The switch panel in a mower's electrical box rests on two bearers, one near each end. Design the bearer; 800 a year.

It spans the box from rear wall to front wall, 164 mm inside, and is welded to both 1.5 mm walls. The panel lies flat on top. Two M4 screws come down through it, 17.5 mm and 85.5 mm from the rear wall. The panel has to come out for service from above, when nobody can reach beneath it with a spanner. Pressing the key switch can put 100 N on the panel; it sits 110 mm from one bearer and 215 mm from the other, so the nearer one takes 66 N. The box is ventilated but damp, and it is coated after welding.

A flat strip is enough: 164 mm long, 20 mm wide, 3 mm thick. It is laser cut from S235, which welds to the box's walls.

Since nobody can hold a nut from below, each screw gets a self-clinching M4 nut, pressed into a 5.4 mm hole from the underside before the strip is welded in. The top stays flat for the panel. The 20 mm width leaves over 7 mm of steel on each side of a hole, so pressing the nut in won't bulge the edge.

One hole falls almost at mid-span, where bending is greatest. Taking the ends as merely resting, 66 N there gives about 2.7 N m, and the 14.6 mm of width left beside the hole sees 124 MPa, about half of the 235 MPa at which S235 yields. The welded ends lower that further.

The model, in CadQuery:

```python
"""Panel bearer. x runs forward in the mower's coordinates: the rear wall's inner face is at x = -517.5. The underside is at z = 0."""

import cadquery as cq

CLINCH_HOLE = {3: 4.2, 4: 5.4, 6: 8.7}  # for self-clinching nuts and standoffs
SKIN_T = 1.5
TAB_T = 3
BOX_REAR = -519
BOX_FRONT = -352
BEARER_W = 20
PANEL_SCREW_X = (-500, -432)
BOX_X = (BOX_REAR + BOX_FRONT) / 2

result = (
    cq.Workplane("XY")
    .center(BOX_X, 0)
    .rect(BOX_FRONT - BOX_REAR - 2 * SKIN_T, BEARER_W)
    .extrude(TAB_T)
    .cut(
        cq.Workplane("XY")
        .pushPoints([(x, 0) for x in PANEL_SCREW_X])
        .circle(CLINCH_HOLE[4] / 2)
        .extrude(TAB_T)
    )
)
```
